Between the clear cover and the steel case of a dial gauge, something must keep dust out and give at least IP40, indoors at -50 to +60 °C. Measured from the gauge's axis, the cover's flange has a flat rear face from 84.4 to 100 mm diameter; the case's rim is a bare sheet edge from 98.4 to 100 mm. With the bezel screwed down the two stand 2 mm apart, and the bezel's bore round them is 100.4 mm. The bezel is pressed home by hand, and three small radial screws then hold it there. The front is opened now and then to clean the contacts, and the seal should stay with the cover. We need 20,000 a year.

A hand can't squeeze solid rubber far enough round a 100 mm ring, so this is a soft sponge, EPDM for the cold end of the range. At 3 mm free thickness the 2 mm gap squeezes it by a third, which takes up an uneven rim.

It is die cut from self-adhesive sheet as a plain flat ring. The outside is 100.2 mm, 0.1 mm clear of the bezel all round. The rim presses close to that outer edge, where a loose ring could slip inward off it, so the adhesive holds it to the flange. The 92 mm bore gives a web of 4.1 mm. About 3.2 mm of that lies inside the rim as gluing area, and the web is wide enough to handle without stretching.

The part in build123d (millimetres):

```python
"""Gasket."""

from build123d import *

GASKET_D = 100.2
GASKET_BORE = 92
GASKET_T = 3


def revolved(*points):
    """A round body from its half section: (r, z), or (r, z, corner radius)."""
    with BuildPart() as body:
        with BuildSketch(Plane.XZ) as half:
            Polygon(*[p[:2] for p in points], align=None)
            for r, z, corner in (p for p in points if len(p) == 3):
                fillet(half.vertices().sort_by_distance((r, z, 0))[0], corner)
        revolve(axis=Axis.Z)
    return body.part


def shaft_section(start, steps, bore=0):
    """The half section of a stepped shaft; each step is (diameter, z where it ends)."""
    starts = [start] + [z for _, z in steps]
    rim = [(d / 2, z) for (d, end), begin in zip(steps, starts) for z in (begin, end)]
    return [(bore / 2, start), *rim, (bore / 2, starts[-1])]


start = 0
steps = [(GASKET_D, GASKET_T)]
bore = GASKET_BORE

result = revolved(*shaft_section(start, steps, bore))
```
